Please design a handle for one end of a 30 kg survey float. A 7 mm check rope is threaded through it, and the crew steady the float by it.

Datum: midway between two M8 bolts 100 mm apart, on the level tops of their steel bushes. The ear below is 140 mm wide along the bolt line. To one side the lid's edge is 27 mm from that line; to the other a ball float is 38 mm away. The rope needs to pass freely with fingers beside it. If the float snags, the rope pulls 900 N horizontally, at 45 degrees to the bolt line. Always wet, often knocked. Ten a year.

A strap bent from one piece needs no welding, so I laser-cut it from 4 mm 316 sheet, roll the crown and bend the feet on the brake.

It is 24 mm wide, which stays clear of lid and ball and seats a 16 mm washer. The feet reach 64 mm from the middle, inside the ear's 70. The crown has a 32 mm inside radius and leaves 24 mm of height beneath it. That takes the rope and two or three fingers, not a full hand.

Rope and fingers bear on the strap's long edges. Left square, as the laser cuts them, these would chafe the rope and cut hands, so all four are rounded to 1.5 mm from foot to foot, and the ends of the feet with them. This is done on the flat blank, before it is bent, and leaves the washers a flat 21 mm wide.

The 900 N splits into 636 N along the strap and 636 N across it. If each leg is taken as standing free, the first part gives 318 x 26 / 61.2 mm³ = 135 MPa at full width beside the bolts, with the edges rounded, against a yield of 205. The sideways part adds twist in the feet, so the handle is to be proof-pulled.

The model, in build123d:

```python
"""Handle."""

import math
from build123d import *

CLEAR = {3: 3.4, 4: 4.5, 5: 5.5, 6: 6.6, 8: 9}  # clearance holes
EAR_BOLT_W = 50
HANDLE_T, HANDLE_W, HANDLE_L, HANDLE_R, HANDLE_CROWN_R, HANDLE_SLOPE, HANDLE_RISE = 4, 24, 128, 5, 32, 60, 4
HANDLE_EDGE_R = 1.5  # rope and fingers bear on the long edges
HANDLE_SPAN = (HANDLE_R + HANDLE_CROWN_R + HANDLE_T) * math.sin(math.radians(HANDLE_SLOPE)) + HANDLE_RISE * math.cos(math.radians(HANDLE_SLOPE))

middle_r, crown_r = HANDLE_R + HANDLE_T / 2, HANDLE_CROWN_R + HANDLE_T / 2
with BuildPart() as handle:
    with BuildSketch(Plane.YZ):
        with BuildLine():
            foot = Line((-HANDLE_L / 2, HANDLE_T / 2), (-HANDLE_SPAN, HANDLE_T / 2))
            knee = JernArc(foot @ 1, foot % 1, middle_r, HANDLE_SLOPE)
            rise = PolarLine(knee @ 1, HANDLE_RISE, HANDLE_SLOPE)
            crown = JernArc(rise @ 1, rise % 1, crown_r, -2 * HANDLE_SLOPE)
            fall = PolarLine(crown @ 1, HANDLE_RISE, -HANDLE_SLOPE)
            heel = JernArc(fall @ 1, fall % 1, middle_r, HANDLE_SLOPE)
            Line(heel @ 1, (HANDLE_L / 2, HANDLE_T / 2))
        trace(line_width=HANDLE_T)
    extrude(amount=HANDLE_W / 2, both=True)
    fillet([e for e in handle.edges().filter_by(Axis.Z) if abs(e.center().Y) > HANDLE_L / 2 - 1], 3)
    # The strap's whole outline, above and below.
    fillet([e for e in handle.edges().filter_by(Axis.Z, reverse=True) if abs(e.center().X) > 1 or abs(e.center().Y) > HANDLE_L / 2 - 1], HANDLE_EDGE_R)
    with GridLocations(0, 2 * EAR_BOLT_W, 1, 2):
        Hole(CLEAR[8] / 2)

result = handle.part
```
